A small belt-driven stage needs a holder for its stepper motor, which stands upright over the belt with its shaft down.

Datum: the shaft's axis on the top of the 8 mm aluminium base plate; the belt leaves toward +x.
- Motor: 42 mm square face, 22 mm pilot 2 mm high, four M3 threads on a 31 mm square, shaft 20 mm long.
- Pulley: 16 mm across and 16 mm long. The middle of the belt is 4.5 mm from its lower end and must run 8.25 mm above the base.
- Both runs of the 6 mm belt, 6.1 mm either side of the axis, must pass freely.
- A cover stands at x = 22, in front of the belt: it ends at y = -8.
- The belt pulls with 55 N on top of its preload.
- The mount must come off with its motor, from above.
- Yearly need: 100.

The pulley's upper end comes to 8.25 - 4.5 + 16 = 19.75 mm above the base, and the shaft is 20 mm long. A motor face at 23.5 mm leaves the shaft 3.5 mm above the base and the pulley 1.75 mm below the motor's pilot.

The holder is a bridge, milled from 6061-T6 and anodised: 42 x 68 mm, with a 4 mm top on two 10 mm legs. The legs stand in front of and behind the belt, so both runs pass between them, and their 42 mm width lies along the pull. The same width keeps the part 1 mm from the cover.

A 22.05 mm bore with a lead-in centres the motor; its screws enter from below. Four M4 screws run down through the legs, 58 mm apart and outside the motor's body, so bridge and motor lift off together.

The part in CadQuery (millimetres):

```python
"""X motor mount. A bridge on which the X motor stands with its shaft down."""

import cadquery as cq

CLEARANCE = {2: 2.4, 2.5: 2.9, 3: 3.4, 4: 4.5, 5: 5.5}
SLIP = 0.05
LEAD_IN = 0.4
NEMA17 = (42, 31)
PILOT_D = 22
X_MOUNT_SIZE, X_MOUNT_T, X_MOUNT_LEG = (42, 68, 23.5), 4, 10

wide, long, high = X_MOUNT_SIZE
pilot = PILOT_D + SLIP

gap = cq.Workplane("XY").box(
    wide, long - 2 * X_MOUNT_LEG, high - X_MOUNT_T, centered=(True, True, False)
)
mount = (
    cq.Workplane("XY")
    .box(wide, long, high, centered=(True, True, False))
    .edges("|Z")
    .fillet(3)
    .cut(gap)
)

# A seat with a lead-in at its mouth.
top = cq.Plane(origin=(0, 0, high))
mount = mount.copyWorkplane(cq.Workplane(top)).cskHole(pilot, pilot + 2 * LEAD_IN, 90)

# The clearance holes for the motor screws and the mount screws.
mount = (
    mount.copyWorkplane(cq.Workplane(top))
    .rarray(NEMA17[1], NEMA17[1], 2, 2)
    .hole(CLEARANCE[3])
    .copyWorkplane(cq.Workplane(top))
    .rarray(24, long - X_MOUNT_LEG, 2, 2)
    .hole(CLEARANCE[4])
)

result = mount
```
